A long pole is levered over a single upright leg to lift a 10 kg item at its far end. This part goes under the leg.

- The leg is a round bar, 16 mm across, with an M8 thread 16 mm deep in its lower end.
- Load straight down: about 500 N, from item, pole and the user's hand together.
- The item may hang 150 mm to one side of the pole, which makes 15 N·m of roll. The leg must not tip sideways.
- Along the pole it should rock easily, as the pole is tilted while lifting.
- Ground: paving, grass, gravel, mud. It may bear on its two ends only.
- Nothing may stand out below the sole.

The maker needs 120 a year and has no money for tooling.

Tipping and rocking ask for opposite things, so the foot is long across the pole and narrow along it: 180 × 25 mm. Half its length times the load gives 0.09 × 500 = 45 N·m against 15 N·m of roll.

Flat 6061 bar, 12 mm thick, needs only sawing, one hole and anodising. The worst case is a stone under each end with the item hanging to one side. The roll adds 15 N·m / 0.18 m = 83 N to one end's 250 N, which makes 333 N × 90 mm = 30 N·m in the middle, just where the screw weakens it. Counting only the 7 mm of width left beside the countersink, the stress is 30,000 / 170 mm³ = 176 MPa, about two thirds of the yield.

The hole is 9 mm, for an M8 screw from below. Its countersink opens to 17.9 mm, so the head lies flush with the sole. With 12 mm of thickness, an M8 × 25 reaches 13 mm into the leg's thread.

The part in FreeCAD (millimetres):

```python
"""Foot."""

import FreeCAD as App
import Part
from FreeCAD import Vector

CLEAR = {2.5: 2.9, 3: 3.4, 4: 4.5, 5: 5.5, 8: 9}  # ISO 273 medium
SUNK = 2.24  # ISO 10642 head, in diameters
FOOT_L = 180
FOOT_W = 25
FOOT_T = 12
Z = Vector(0, 0, 1)


def drill(shape, at, way, d, depth, lead=0):
    shape = shape.cut(Part.makeCylinder(d / 2, depth, at, way))
    if lead:
        shape = shape.cut(Part.makeCone(d / 2 + lead, d / 2, lead, at, way))
    return shape


def countersink(shape, at, way, m, depth):
    return drill(shape, at, way, CLEAR[m], depth, lead=(SUNK * m - CLEAR[m]) / 2)


foot = Part.makeBox(FOOT_L, FOOT_W, FOOT_T, Vector(-FOOT_L / 2, -FOOT_W / 2, 0))
foot = countersink(foot, Vector(0, 0, 0), Z, 8, FOOT_T)

result = foot
Part.show(result)
```
